Resin granules for a laboratory press are filled from above into a container on a funnel. The operator must see the level without opening it. Datum: the top of the round housing that holds the funnel, on its axis.

1. The housing is 140 mm in diameter; the container stands on it and may not overhang it. The funnel's lip, 131.6 mm across, rises 8 mm above it, and the container is bonded round this lip. Within the lip the funnel's clear cone rises on into the container, and widens to 131.6 mm across at height 75, just under the grid.
2. A finger grid, also 131.6 mm across, is bonded inside, from height 75 to 79.
3. Above the grid there must be room for 0.3 l of resin.
4. A loose lid, 140 mm across, rests on top; its 131.6 mm skirt reaches 4 mm down.
5. The top may stand 170 mm above the housing at most.
6. It is wiped with a damp cloth. 150 a year.

Seeing the level calls for a plastic that lets light through, and lip, grid and lid are all round. So the container is a piece of acrylic tube, faced at both ends, bored and turned outside on the lathe. Tube as bought can stray by 0.5 mm and more in diameter, too much for the fits below, so it is bought thicker: at most 130 mm inside and at least 142 mm outside. A fine cut leaves the wall matt, but the level still shows through it. The turned piece is annealed before it is bonded, or the adhesive may craze it. At 150 a year a mould would not pay.

The bore is 132 mm, which leaves 0.2 mm all round for the adhesive and for the lid's skirt. The outside is 140 mm, flush with the housing, so the wall is 4 mm.

The volume sets the height. The bore has 137 cm², so 0.3 l takes 22 mm above the grid's top at 79. With 4 mm for the skirt that makes 105 mm, well under the limit.

The lower bore has a 1 mm chamfer, so the tube starts easily over the lip. The other edges are broken by 0.5 mm, for hands and cloths.

The model, in build123d:

```python
"""Hopper."""

from build123d import *

DOSER_D = 140
HOPPER_H = 105
HOPPER_WALL = 4
HOPPER_BORE = DOSER_D - 2 * HOPPER_WALL
HOPPER = [(HOPPER_BORE / 2, 0, 1), (DOSER_D / 2, 0, 0.5), (DOSER_D / 2, HOPPER_H, 0.5), (HOPPER_BORE / 2, HOPPER_H, 0.5)]


def chamfered(points):
    """The outline with each corner that has a third number cut off by it."""
    out = []
    for k, p in enumerate(points):
        here = Vector(p[:2])
        ends = [here + (Vector(q[:2]) - here).normalized() * abs(p[2]) for q in (points[k - 1], points[(k + 1) % len(points)])] if len(p) > 2 else [here]
        out += [(round(e.X, 4), round(e.Y, 4)) for e in ends]
    return out


def section(points, plane=Plane.XZ):
    blends = [p for p in points if len(p) > 2 and p[2] < 0]
    with BuildSketch(plane) as sketch:
        with BuildLine():
            Polyline(*chamfered([p[:2] if p in blends else p for p in points]), close=True)
        make_face()
        for *corner, size in blends:
            fillet(sketch.vertices().sort_by_distance(corner)[0], -size)
    return sketch.sketch


def drill(holes):
    cores, threads, sinks = [], [], []
    for hole in holes:
        plane, lead = Plane(hole.at, z_dir=hole.along), 1 if abs(hole.along[2]) < 0.99 else 0
        cores.append(Solid.make_cylinder(hole.d / 2, hole.depth + lead, plane.offset(-lead)))
        if hole.thread:
            threads.append(Solid.make_cylinder(hole.thread[0] / 2, hole.thread[1] + lead, plane.offset(-lead)))
        if hole.sink:
            sinks.append(Solid.make_cone(hole.sink / 2, 0, hole.sink / 2, plane))
    for cutters in filter(None, (threads, cores, sinks)):
        add(cutters, mode=Mode.SUBTRACT)


profile = HOPPER
holes = ()

with BuildPart() as part:
    revolve(section(profile), Axis.Z)
    drill(holes)

result = part.part
```
